A signal lamp box must stand at each end of a lifter's head plate, where people on the floor can see it. The head plate offers only its end edge.

1. Datum: the middle of that edge, at the plate's top. The plate is 60 mm thick and 450 wide, of weldable steel.
2. The lamp box is 100 mm deep and 408 wide over its feet, and stands level with the plate's top. Its M6 screws sit 8 and 82 mm out from the edge, 195 to each side.
3. A sheet-metal cover passes underneath, with its roof 25 mm below the datum.
4. The box is light, but a fitter may put 100 kg on the outer edge.
5. 50 a year, painted with the head.

A piece of S355 flat bar, 100 × 20 and 446 long, is welded to the head plate's edge with its top level. Sawn bar already has the right depth and two clean edges, so the only work before welding is a bevel, 4 mm deep, along the top of the welded edge. The seam in it is then ground flush, because the box reaches 5 mm back over it, and the bevel keeps 4 mm of weld there. The four M6 threads are drilled and cut last, because two of them come within 5 mm of the welded edge.

The cover leaves 25 mm of height. At 20 thick the shelf clears it by 5, with no brackets underneath. A fitter's 981 N at the outer edge gives 98 N m at the weld. Over a section of 446 × 20 that is about 3 MPa, so the shelf needs no ribs. The top seam, 446 × 4, would see about 82 MPa if it bore all the bending alone, which S355 and its weld can take.

The threads go right through, so dirt and water don't collect in them.

The part in build123d (millimetres):

```python
"""Shelf. The origin is the middle of the welded edge, on the underside: 20 below the datum at the head plate's top. x points out from the plate. The weld's bevel isn't drawn."""

from build123d import *

SEAT_Y, SEAT_PROUD = 225, 2  # half the head plate's width, and how far the shelf stops short of it at each end
WEB_Y = SEAT_Y - SEAT_PROUD
TOWER_W = 520
SHELF_W, SHELF_T = 100, 20
LAMP_BOX_X = 305
LAMP_BOX_SCREWS = [(x, y) for x in (-37, 37) for y in (-195, 195)]
DOWN = (Align.CENTER, Align.CENTER, Align.MAX)


def hole(d, depth):
    Cylinder(d / 2, depth, align=DOWN, mode=Mode.SUBTRACT)


with BuildPart() as shelf:
    with BuildSketch():
        Rectangle(SHELF_W, 2 * WEB_Y, align=(Align.MIN, Align.CENTER))
    extrude(amount=SHELF_T)
    with Locations(*[(LAMP_BOX_X - TOWER_W / 2 + x, y, SHELF_T) for x, y in LAMP_BOX_SCREWS]):
        hole(6, SHELF_T)

result = shelf.part
```
